- One of two equal side plates that hang a telescopic boom on its pivot. Datum: the pivot axis, x forward and z up with the boom level.
- Boom tube: 130 wide, 160 high, its underside at z = 104, its tail at x = −109. The plates sit flat on its sides.
- Pivot pin: 40 mm, at the datum. It mustn't turn; a keeper on its end needs one M8 thread 38 mm ahead of the axis.
- The telescope cylinder's tail pin: 30 mm, at x = 132, z = 52.
- Loads on the pair: 45 kN at the pivot, 22 kN along the boom at the tail pin.
- A valve box begins 180 mm below the pivot; the boom swings from −20° to 58°.
- Both pin holes must line up across the pair.
- 300 a year, painted, outdoors.

A flat plate carries both pins straight into the tube's side wall. It is laser-cut from 15 mm S355 and welded on, overlapping the tube from its underside to z = 220.

Half the pivot load on a 40 mm hole gives 22,500 / (40 × 15) = 38 MPa. Ahead of the tail pin about 28 mm of steel remains. The foot stays within some 135 mm of the pivot, so it swings clear of the valve box.

Both pin holes are bored in line after welding, across the pair. Two M8 threads on the upper part hold the boring fixture. Both lie against the tube's side wall, which leaves no room for a nut behind a plain 6.6 mm hole, so they are drilled 6.8 mm and tapped before welding.

The keeper's M8 hole is in every plate, although only one side uses it. That keeps the two plates identical, with one cutting file.

The part in CadQuery (millimetres):

```python
"""Boom cheek, drawn flat from the pivot axis: x forward, y up (the brief's z), thickness along z."""

import math
import cadquery as cq

OUTER = (130, 160, 8)
BOOM_Y = OUTER[0] / 2
LUG_T = 15
LUG_OUT = BOOM_Y + LUG_T
TAIL_PIN = (132, 52)
CHEEK = [(150, 220, 10), (-118, 220, 10), (-112, -25, 60), (-60, -118, 50), (12, -126, 35), (150, -32, 45), (178, 55, 45)]
CHEEK_HOLES = [(-40, 204), (60, 150)]  # M8 threads for the boring fixture, drawn 8 wide but drilled 6.8
PIVOT_PIN = (40, 2 * LUG_OUT)
BOOM_PIN = (30, 2 * LUG_OUT)
KEEPER = (52, 38, 18, 8, 6)
TAILS = {"pivot": 0, "lift": 90, "foot": 0, "jib": 180, "knee": 180, "horn": 270}  # both plates of a pair have the hole for the tail's screw


def polar(centre, radius, angle):
    return centre[0] + radius * math.cos(math.radians(angle)), centre[1] + radius * math.sin(math.radians(angle))


def rounded(points, thickness):
    """A plate through corners (x, y, radius)."""
    plate = cq.Workplane("XY").polyline([(x, y) for x, y, _ in points]).close().extrude(thickness)
    for x, y, radius in points:
        corner = cq.selectors.NearestToPointSelector((x, y, thickness / 2))
        plate = plate.edges("|Z").edges(corner).fillet(radius)
    return plate


def make_boom_cheek():
    return (
        rounded(CHEEK, LUG_T)
        .faces(">Z")
        .workplane(origin=(0, 0, 0))
        .pushPoints([(0, 0)])
        .hole(PIVOT_PIN[0])
        .pushPoints([TAIL_PIN])
        .hole(BOOM_PIN[0])
        # The tapped hole for the keeper's tail beside the pivot pin
        .pushPoints([polar((0, 0), KEEPER[1], TAILS["pivot"])])
        .hole(KEEPER[3])
        .pushPoints(CHEEK_HOLES)
        .hole(8)
    )


result = make_boom_cheek()
```
